The user of a laboratory oven sets its temperature with this knob and reads the setting against a scale on the panel.

Datum: the panel's face, on the spindle's axis.

- Spindle: 6 mm diameter, ending 21.5 mm in front of the panel. A flat, 4.6 mm across to the far side, runs from 9.5 mm to the end. It faces down when the setting is at mid-scale, which is at the top.
- Two screw heads, 8 mm wide and 3.1 mm high, sit on the panel 14 mm above and below the axis.
- The scale's marks begin at a radius of 23 mm and span 270°.
- Turning takes 0.05 N m, with two or three fingers.
- A thin metal disc, 25 mm in diameter and 1 mm thick, will cover the front.
- The knob must come off for service.
- Room temperature; wiped with solvent.
- 400 a year.

At 400 a year a mould isn't worth making, so I turn the knob from phenolic rod, which resists solvent and takes a thread.

The grip tapers from 33 to 31 mm in diameter, and the knob is 24 mm high. At its foot a skirt of 43 mm brings the pointer to within 1.5 mm of the scale. The pointer is a notch 2 mm wide in the skirt's slope, at the top.

The knob runs 0.8 mm off the panel. A recess of 37 mm diameter and 2.8 mm depth clears the two screw heads by 0.5 mm in height and in radius.

The bore is 6.1 mm. An M4 hole on the side opposite the notch, 15 mm up, takes a set screw that lands near the middle of the spindle's flat. It carries the torque and lets the knob come off.

The bore goes right through. A seat 25.2 mm wide and 1 mm deep takes the disc that hides it.

The model, in build123d:

```python
"""Dial knob. Its foot is z = 0, 0.8 in front of the panel's face; z points to the user, and y up at mid-scale."""

from build123d import *

M4 = (4, 0.7)
DIAL_SKIRT = 43
DIAL_D = 33
DIAL_H = 24
DIAL_CAP = 25
DIAL_SET = 15
SKIRT_T, SKIRT_H, DIAL_CAP_T, DIAL_RECESS, DIAL_NOTCH = 3, 6.5, 1, (37, 2.8), 2
KNOB_BORE = 6.1
UP = (Align.CENTER, Align.CENTER, Align.MIN)
CUT = Mode.SUBTRACT


def disc(d, z0, z1, at=((0, 0),), mode=Mode.ADD):
    with Locations(*[(x, y, z0) for x, y in at]):
        Cylinder(d / 2, z1 - z0, align=UP, mode=mode)


def bore(d, z0, z1, at=((0, 0),)):
    disc(d, z0, z1, at, CUT)


def drill(d, depth, way, points):
    with Locations(*[Plane(p, z_dir=way).location for p in points]):
        Cylinder(d / 2, depth, align=UP, mode=CUT)


def turned(*outline, mode=Mode.ADD):
    """An outline of (diameter, z), revolved about z."""
    with BuildSketch(Plane.XZ) as half:
        Polygon(*[(d / 2, z) for d, z in outline], align=None)
    revolve(half.sketch, Axis.Z, mode=mode)


with BuildPart() as knob:
    turned((0, 0), (DIAL_SKIRT - 1, 0), (DIAL_SKIRT, 0.5), (DIAL_SKIRT, SKIRT_T), (DIAL_D, SKIRT_H), (DIAL_D - 2, DIAL_H - 1), (DIAL_D - 4, DIAL_H), (0, DIAL_H))
    bore(DIAL_RECESS[0], 0, DIAL_RECESS[1])  # room for the two screw heads on the panel
    bore(KNOB_BORE, 0, DIAL_H)
    bore(DIAL_CAP + 0.2, DIAL_H - DIAL_CAP_T, DIAL_H)
    drill(M4[0], DIAL_D / 2, (0, -1, 0), [(0, 0, DIAL_SET)])
    with BuildSketch(Plane.XY.offset(SKIRT_T)):  # index notch
        with Locations((0, DIAL_SKIRT / 2)):
            SlotOverall(6, DIAL_NOTCH, rotation=90)
    extrude(amount=DIAL_H, mode=CUT)

result = knob.part
```
